- Lets a castor rise 3.7 mm under a mobile robot, so that the drive wheels keep their load.
- Datum: swivel axis at floor level; x horizontal, z up, mm.
- Castor: top plate 38 x 38, upper face at z 40, four M4 on a 28 square.
- Pivot: 6 mm pin along y at x -70, z 27.5, in a block 30 wide whose top is at z 37.5. Two flanged bushes, 8 outside, 4 long overall; their 12 x 1 flanges face the block.
- Two 8 mm shoulder screws stand upright at x -39, y ±8. Round one, a spring presses down with 39 to 49 N. Round the other, a pad below and a buffer above limit the swing to 3°.
- Castor load: 22 N while sprung, 50 N on the buffer in a hard stop.
- Dusty floor, no lubrication. 6,000 a year.

The arm has to reach over the pivot block and hold a flat castor plate, which a bent sheet does in one piece. It is 4 mm 5052, laser-cut, with two ears bent down beside the block. The ears stand 32.5 mm apart: the block, two bush flanges and 0.25 mm of play on each side.

Bending moves holes, so the bush holes are reamed in line afterwards.

The worst section is at the two shoulder screws. Their openings leave 22.4 of the 40 mm width. With 50 N at the castor, 39 mm away, the stress is 1,950 / (22.4 x 4² / 6) = 33 MPa.

The openings are slots, not holes. The plate lies 12 mm and more above the pivot, so as the arm rises it also moves back toward the pivot. The slots are 8.8 mm wide and 10 mm long, with the extra length toward the castor. The sheet narrows between ears and plate, which gives the bends a clean end.

CAD program (build123d, mm):

```python
"""Castor arm."""

from build123d import *

CLEAR = {2: 2.4, 3: 3.4, 4: 4.5, 5: 5.5}  # ISO 273 medium
BUSH_FLANGE_T = 1
PIVOT_BUSH = (8, 4, 12)
BASE_Z = 13.5
BASE_T = 4
DECK = BASE_Z + BASE_T
CASTOR_H = 40
CASTOR_PITCH = 28
BLOCK_W = 30
BLOCK_H = 20
PIVOT, PIVOT_PLAY = (-70, DECK + BLOCK_H / 2), 0.25
CASTOR_ARM_T, CASTOR_ARM_W, EAR_R, EAR_L, EAR_RELIEF = 4, 40, 7, 20, 4
EAR_Y = BLOCK_W / 2 + PIVOT_PLAY + BUSH_FLANGE_T  # inner face
CROWN_Z = CASTOR_H + CASTOR_ARM_T
SPRING_AT, BUFFER_AT = (-39, -8), (-39, 8)
CROWN_SLOT = (10, 8.8)  # round the shoulder screws: it is longer toward the castor


def bent_section(plane, middle, t):
    """The section of a sheet that follows a line of square corners, with an inner radius of t."""
    with BuildSketch(plane) as section:
        with BuildLine():
            FilletPolyline(*middle, radius=1.5 * t)
        trace(line_width=t)
    return section.sketch


CASTOR_SCREWS = [(i * CASTOR_PITCH / 2, k * CASTOR_PITCH / 2) for i in (-1, 1) for k in (-1, 1)]

t, half, (x, z) = CASTOR_ARM_T, CASTOR_ARM_W / 2, PIVOT
leg, neck, root = EAR_Y + t / 2, EAR_Y - t, x - EAR_R + EAR_L
crown = [(root, neck), (root + EAR_RELIEF, neck), (root + EAR_RELIEF + half - neck, half), (half, half)]
with BuildPart() as arm:
    extrude(bent_section(Plane.YZ.offset(root), [(-leg, z - EAR_R), (-leg, CROWN_Z - t / 2), (leg, CROWN_Z - t / 2), (leg, z - EAR_R)], t), EAR_L, dir=(-1, 0, 0))
    fillet(arm.edges().filter_by(Axis.Y).group_by(Axis.Z)[0], EAR_R)
    with BuildSketch(Plane.XY.offset(CASTOR_H)) as outline:
        Polygon(*[(u, -v) for u, v in crown], *crown[::-1], align=None)
        fillet(outline.vertices().filter_by(lambda v: v.X > root + 1), t)
        with Locations(*CASTOR_SCREWS):
            Circle(CLEAR[4] / 2, mode=Mode.SUBTRACT)
        with Locations(SPRING_AT, BUFFER_AT), Locations(((CROWN_SLOT[0] - CROWN_SLOT[1]) / 2, 0)):
            SlotOverall(*CROWN_SLOT, mode=Mode.SUBTRACT)
    extrude(amount=t)
    with Locations(Location((x, 0, z), (90, 0, 0))):
        Hole(PIVOT_BUSH[0] / 2)

result = arm.part
```
